A turret with four cup tubes turns above a table. Its hub drives it and centres it, with a 16 mm pilot in the disc's 16.3 mm bore, and four of these parts steady its rim. Heights are from the table's top. The turret's lower disc is 271 mm across and lies from 18 to 26 mm. The guides stand at 101 mm either way from the turret's axis, which is 142.8 mm out, each over a 5.5 mm hole in the 4 mm table with an M5 thread in a pillar below. The tubes reach down past the disc to 2 mm above the table, and sweep a circle of 128 mm radius.

The full turret weighs 3 kg and turns at 8 rpm. It must not tip or wander, and staff lift it straight up to wash it. No grease. 800 a year.

Without grease, the disc needs something that slides dry: acetal, turned from rod in one chucking.

Each guide is a stepped post. The lower step is 24 mm across and 17.9 high. It reaches 4.7 mm under the disc's edge and ends 0.1 mm below it, so the hub carries the turret and the guide catches it as soon as it tips. A larger step would come near the tubes; this one passes them with 2.8 mm to spare.

The upper step is 12 mm across and stands 1.3 mm off the disc's rim. The hub's pilot, with 0.15 mm of play all round, keeps the turret from wandering; the step only stops a disc that has come off the pilot. It rises to 28 mm, 2 mm above the disc, with a chamfer that leads the disc in when it is put back.

A 5.5 mm hole takes one M5 screw down into the pillar. Its head, 9.5 mm across, stays within the post, so the disc lifts off freely.

The model, in CadQuery:

```python
"""Turret guide."""

import cadquery as cq

CLEAR = {3: 3.4, 4: 4.5, 5: 5.5, 6: 6.6, 8: 9}
GUIDE_TOP = 28
DISC_Z = 18


def turned(profile):
    """Revolves a profile of (diameter, z) points about z."""
    return (
        cq.Workplane("XZ")
        .polyline([(d / 2, z) for d, z in profile])
        .close()
        .revolve(360, (0, 0), (0, 1))
    )


guide = turned([(CLEAR[5], 0), (24, 0), (24, DISC_Z - 0.1), (12, DISC_Z - 0.1), (12, GUIDE_TOP - 1), (10, GUIDE_TOP), (CLEAR[5], GUIDE_TOP)])

result = guide
```
